This is a cable connector's lock and release button, 500,000 a year. x runs back from the mating face, z up from the axis.

Its pivot is shut in between a metal wall at x = 0.9 and a step at x = 3.0, above a shelf at z = 4.6. Over it is a metal sleeve, Ø14.9 inside and Ø15.7 outside. The sleeve has windows 4.1 wide at x = 6.3 to 11.5 and from 12.9 back; the bridge between them is your upper stop. Below is a channel 4.1 wide with its floor at z = 2.9, your lower stop. The shell's button slot is 4.2 wide and ends at x = 22.4; the shell's top there is at z = 8.5.

The male shell, bore 15.9, rides over the tooth from the front, then pulls forward on its back at x = 10.6 with 50 N. A Ø2.6 spring at x = 16.5 pushes up at z = 7.4 with 3.6 N, rising 2.1 N/mm. Thumbs press with up to 15 N.

A pull on the tooth acts above the pivot. With the pivot at the nose, that lifts the tooth into its stop instead of releasing it.

The latch is one zinc die casting, nickel plated. It is parted in its middle plane, so the whole side profile and the cross pivot, 1.9 mm across and 6.6 mm long, come from two halves. The body is 3.6 mm wide, which leaves 0.25 mm a side in the windows.

The tooth has a long ramp in front and a steep back. It stands 0.85 mm above the sleeve, and a press of about 1.9 mm at the middle of the button brings its corners flush too. The full stroke is 10.5°. The underside behind x = 12.4 slopes at that same angle, so it lands flat on the channel floor and a hard thumb can't overload the spring.

The notch for the spring widens downward, which gives the coils room as the latch tilts. Four cross grooves on the slightly hollow top give grip.

The model, in FreeCAD:

```python
"""Latch. A rocker: the pivot at its nose, then the tooth, then the button with the spring's seat below it."""

import FreeCAD as App
import Part
from FreeCAD import Vector
from math import radians, sqrt, tan

PLAY = 0.1
BARREL_R = 7.85
BARREL_T = 0.4
BARREL_X = 0.5
BARREL_BORE = BARREL_R - BARREL_T
LATCH_W, STROKE = 3.6, 10.5
TOOTH = [(6.3, 7), (6.9, 7.6), (7.8, 7.6), (10.2, 8.7), (10.6, 8.6), (10.7, 7.6)]
BUTTON_TOP, BUTTON_BACK, BUTTON_CORNER, BUTTON_EDGE = [(13.2, 12), (16.6, 12.4), (20.1, 13)], (20.8, 8.4), 0.4, 0.25
GROOVES, GROOVE_PITCH, GROOVE_DEPTH = 4, 1.05, 0.45
PIVOT_Z, PIVOT_R, PIVOT_L = 5.6, 0.95, 6.6
PIVOT_X = BARREL_X + BARREL_T + PLAY + PIVOT_R  # the pivot is shut in between the barrel's end wall and a step of the insert
FOOT_X, FOOT_Z = 12.4, 4.8  # the foot lands flat on the channel's floor
HEEL = (BUTTON_BACK[0], FOOT_Z + (BUTTON_BACK[0] - FOOT_X) * tan(radians(STROKE)))
ARM_TOP = sqrt(BARREL_BORE**2 - (LATCH_W / 2) ** 2)
SPRING_L = 8.5
SPRING_X, SPRING_Z, SPRING_SEAT, SEAT_FLANK = 16.5, -1.1, 2.8, 10
SHELL_R = 9.3


def polyline(points):
    """Edges through (x, z) points in the XZ plane."""
    return Part.makePolygon([Vector(x, 0, z) for x, z in points]).Edges


def plate(edges, width):
    """Plate centred on the XZ plane, from its closed outline."""
    face = Part.Face(Part.Wire(edges))
    return face.translated(Vector(0, -width / 2, 0)).extrude(Vector(0, width, 0))


side = [BUTTON_BACK, HEEL, (FOOT_X, FOOT_Z), (PIVOT_X, FOOT_Z), (PIVOT_X, PIVOT_Z + PIVOT_R - PLAY), *TOOTH,
        (TOOTH[-1][0], ARM_TOP), (BUTTON_TOP[0][0], ARM_TOP)]
top = Part.Arc(*[Vector(x, 0, z) for x, z in BUTTON_TOP]).toShape()
latch = plate([top] + polyline([BUTTON_TOP[2], *side, BUTTON_TOP[0]]), LATCH_W)

# the button's corners run across the latch, so their middles lie on y = 0
corners = [e for e in latch.Edges if e.CenterOfMass.z > SHELL_R and abs(e.CenterOfMass.y) < 1e-4]
latch = latch.makeFillet(BUTTON_CORNER, corners)

seat_top = SPRING_SEAT / 2
seat_bottom = seat_top + SPRING_L * tan(radians(SEAT_FLANK))
seat = plate(
    polyline([
        (SPRING_X - seat_bottom, SPRING_Z),
        (SPRING_X + seat_bottom, SPRING_Z),
        (SPRING_X + seat_top, SPRING_Z + SPRING_L),
        (SPRING_X - seat_top, SPRING_Z + SPRING_L),
        (SPRING_X - seat_bottom, SPRING_Z),
    ]),
    2 * LATCH_W,
)
latch = latch.cut(seat)

# the button's outline on both flanks
rims = [e for e in latch.Edges if e.CenterOfMass.z > SHELL_R and abs(e.CenterOfMass.y) > 1e-4]
latch = latch.makeFillet(BUTTON_EDGE, rims)

grooves = []
for k in range(GROOVES):
    along = top.Length / 2 + (k - (GROOVES - 1) / 2) * GROOVE_PITCH
    p = top.valueAt(top.getParameterByLength(along))
    grooves.append(plate(
        polyline([
            (p.x + GROOVE_DEPTH, p.z),
            (p.x, p.z + GROOVE_DEPTH),
            (p.x - GROOVE_DEPTH, p.z),
            (p.x, p.z - GROOVE_DEPTH),
            (p.x + GROOVE_DEPTH, p.z),
        ]),
        2 * LATCH_W,
    ))
pivot = Part.makeCylinder(PIVOT_R, PIVOT_L, Vector(PIVOT_X, -PIVOT_L / 2, PIVOT_Z), Vector(0, 1, 0))

result = latch.cut(grooves).fuse(pivot).removeSplitter()
Part.show(result)
```
